We need the board that a street skateboarder stands on, 20,000 a year. Take the underside, midway between the trucks, as datum. The truck centres lie 204.8 mm either way along the board. Each truck has four holes, 41.3 mm across by 54 mm along, and its plate reaches 40.5 mm from its centre toward the board's end and needs a flat face. Axles are 211.8 mm from the datum and 209.6 mm long, and their tips mustn't stick out past the board's sides.

The screws are 10-32, 25.4 mm long, with 82° heads 9.5 mm across. They pass through 0.6 mm of grip tape on top, the board, 5.5 mm of plate and a 6 mm nut, and the heads sit flush with the tape.

Riders weigh 100 kg. Allow 3 kN midway between the axles, and the full weight on the tip of either end, which must be raised for stamping on. Keep within 900 x 240 mm. It's used outdoors.

The 3 kN in the middle sets the thickness: 3,000 × 423.6 / 4 = 318 N·m. Seven 1/16 in maple veneers, 11.1 mm in all, take it at 74 MPa, against about 100 for maple plywood. Five would see 144. Nine would be 14.3 mm, too thick for the screw to pass through its nut. The third and fifth plies lie crosswise against splitting.

I glue the veneers over a form with both kicks, then drill, profile, sand and varnish. The board is 209.6 mm wide, level with the axle tips, and flat across, so the form curves one way only. The flat runs 18 mm past the outer holes, 4.5 mm beyond the truck's plate. Then each end turns up 22° on a 110 mm radius, which lifts the tips about 50 mm. The edges are rounded to 3.5 mm. The holes are 5.1 mm, with 82° countersinks set from the top of the tape.

The part in CadQuery (millimetres):

```python
"""Deck."""

from math import cos, radians, sin
import cadquery as cq

DECK_W, WHEELBASE = 209.6, 355.6
DECK_T, RAIL_R = 11.1, 3.5
KICK_RUN, KICK_R, KICK_ANGLE = 18, 110, 22  # flat past the outer holes, then the kick
NOSE, TAIL = 174.8, 173  # along the wood, from the outer holes
NOSE_ARCS, TAIL_ARCS = [(550, 9), (85, 55)], [(480, 10.5), (90, 53.5)]  # flank and shoulder: radius, angle
HOLES_X, HOLES_Y, HOLE_D = 41.3, 54, 5.1  # standard new-school truck pattern
GRIP_T = 0.6
SCREW_HEAD_D = 9.5
SCREW_ANGLE = 82
TRUCK_Y = (WHEELBASE + HOLES_Y) / 2
KICK_Y = TRUCK_Y + HOLES_Y / 2 + KICK_RUN
HOLES = [(x * HOLES_X / 2, y * HOLES_Y / 2) for y in (-1, 1) for x in (-1, 1)]
DECK_HOLES = [(x, y + end * TRUCK_Y) for end in (-1, 1) for x, y in HOLES]


def end_arcs(length, arcs):
    """One side of the nose or tail in plan, from the straight rail to the tip: (start, middle, end) of each arc."""
    kick, x, y, last, angle, chain = radians(KICK_ANGLE), DECK_W / 2, 0, 0, 0, []
    tip = KICK_Y + KICK_R * sin(kick) + (length - KICK_RUN - KICK_R * kick) * cos(kick)
    for radius, turn in arcs:
        x += (last - radius) * cos(radians(angle))
        y += (last - radius) * sin(radians(angle))
        chain.append((x, y, radius, angle, angle + turn))
        last, angle = radius, angle + turn
    radius = last + x / cos(radians(angle))
    x += (last - radius) * cos(radians(angle))
    y += (last - radius) * sin(radians(angle))
    chain.append((x, y, radius, angle, 90))
    shift = tip - y - radius
    return [
        [(cx + r * cos(radians(t)), cy + shift + r * sin(radians(t))) for t in (a, (a + b) / 2, b)]
        for cx, cy, r, a, b in chain
    ]


def deck_outline():
    nose = [[(x, -y) for x, y in arc] for arc in end_arcs(NOSE, NOSE_ARCS)]
    tail = end_arcs(TAIL, TAIL_ARCS)
    plan = cq.Workplane("XY").moveTo(*nose[-1][2])
    for start, middle, _ in reversed(nose):
        plan = plan.threePointArc(middle, start)
    plan = plan.lineTo(*tail[0][0])
    for _, middle, end in tail:
        plan = plan.threePointArc(middle, end)
    return plan.mirrorY()


def kick_point(height, angle, run=0):
    """Side view: a point at a height over the underside, some angle into the bend and a straight run past it."""
    a, r = radians(angle), KICK_R - height
    return KICK_Y + r * sin(a) + run * cos(a), KICK_R - r * cos(a) + run * sin(a)


def deck_layer(low, high):
    """What lies between two heights over the deck's underside, inside its outline."""
    layer = (
        cq.Workplane("YZ")
        .moveTo(0, low)
        .lineTo(KICK_Y, low)
        .threePointArc(kick_point(low, KICK_ANGLE / 2), kick_point(low, KICK_ANGLE))
        .lineTo(*kick_point(low, KICK_ANGLE, NOSE))
        .lineTo(*kick_point(high, KICK_ANGLE, NOSE))
        .lineTo(*kick_point(high, KICK_ANGLE))
        .threePointArc(kick_point(high, KICK_ANGLE / 2), (KICK_Y, high))
        .lineTo(0, high)
        .mirrorY()
        .extrude((DECK_W + 10) / 2, both=True)
    )
    return layer.intersect(deck_outline().extrude(NOSE, both=True))


deck = deck_layer(0, DECK_T).edges("not (|X or |Z)").fillet(RAIL_R)
deck = (
    deck.copyWorkplane(cq.Workplane("XY", origin=(0, 0, DECK_T + GRIP_T)))
    .pushPoints(DECK_HOLES)
    .cskHole(HOLE_D, SCREW_HEAD_D, SCREW_ANGLE)
)

result = deck
```
